A camera mast on a robot's roof folds down to the rear. Its aluminium foot bar is 166 mm long and 18 mm high. This piece is fixed for good along the bar's rear face and holds the hinge screws. 30 a year.

- The hinge axis runs parallel to the bar, level with its middle and 23 mm behind its rear face.
- At each end sits a shoulder screw: shoulder 8 mm in diameter and 12 mm long, then 11 mm of M6 thread. The outer 7 mm of the shoulder is taken up by a bush and its play.
- The bracket's ears are 169.2 mm apart inside. Each bush has a 1 mm flange there, and the mast should keep about 1 mm of end play.
- The bracket's base is 17 mm below the axis, and the mast swings back by 94°.
- Each screw carries up to 400 N across its axis.
- Outdoors, with shaking from rough ground.

The piece sets the hinge back from the foot bar and gives the screws enough metal. A length of 32 x 16 mm flat bar in 6061 does both and welds to the bar.

At 166 mm long, it leaves 1.6 mm at each ear: the bush flange plus 0.6 mm, or 1.2 mm of end play in all. The hinge axis lies 9 mm from the rear face. The farthest corner behind the axis is then 12 mm away, and swings past the bracket's base with 5 mm to spare.

Each end is bored 8 mm for the first 5 mm, so the smooth shoulder carries the 400 N and not the thread. The bore has a flat floor at 5 mm, cut with an end mill or a counterbore, and the shoulder tightens on that. On a drill point it would tighten on its rim alone, could sink by up to 0.6 mm and then work loose. M6 follows to a depth of 18 mm, 2 mm past the screw's tip. Welding pulls the bar a little, so both ends are drilled and tapped in line afterwards.

CAD program (CadQuery, mm):

```python
"""Mast heel. Welded behind the foot bar; its ends take the pivot screws.

Its origin is the middle of the flat bar, 16 mm behind the foot bar's rear face; +Y points to the rear.
"""

import math
import cadquery as cq

PITCH = {3: 0.5, 4: 0.7, 5: 0.8, 6: 1, 8: 1.25, 10: 1.5}  # ISO coarse threads


def tan(degrees):
    return math.tan(math.radians(degrees))


MAST_OFFSET = 31
HEEL = (32, 16)
FOOT_T = 15.88
FOOT_HALF = 83
PIVOT_SEAT = 5
PIVOT_TAP = 18


def tap_blind(d, depth, seat_d, seat_depth, origin):
    """Blind thread into the +X end, with the tap drill three pitches deeper and a seat at its mouth."""
    core = d - PITCH[d]
    end = depth + 3 * PITCH[d]
    return (
        cq.Workplane("XY", origin=origin)
        .polyline(
            [
                (0, 0),
                (0, seat_d / 2),
                (-seat_depth, seat_d / 2),  # flat floor, which the screw's shoulder tightens on
                (-seat_depth, d / 2),
                (-depth, d / 2),
                (-depth, core / 2),
                (-end, core / 2),
                (-end - core / 2 / tan(59), 0),
            ]
        )
        .close()
        .revolve(360, (0, 0, 0), (1, 0, 0))
    )


HEEL_PIVOT = MAST_OFFSET - (FOOT_T + HEEL[0]) / 2

pivot = tap_blind(6, PIVOT_TAP, 8, PIVOT_SEAT, (FOOT_HALF, HEEL_PIVOT, 0))

heel = (
    cq.Workplane("XY")
    .box(2 * FOOT_HALF, *HEEL)
    .cut(pivot)
    .cut(pivot.mirror("YZ", (0, 0, 0)))
)

result = heel
```
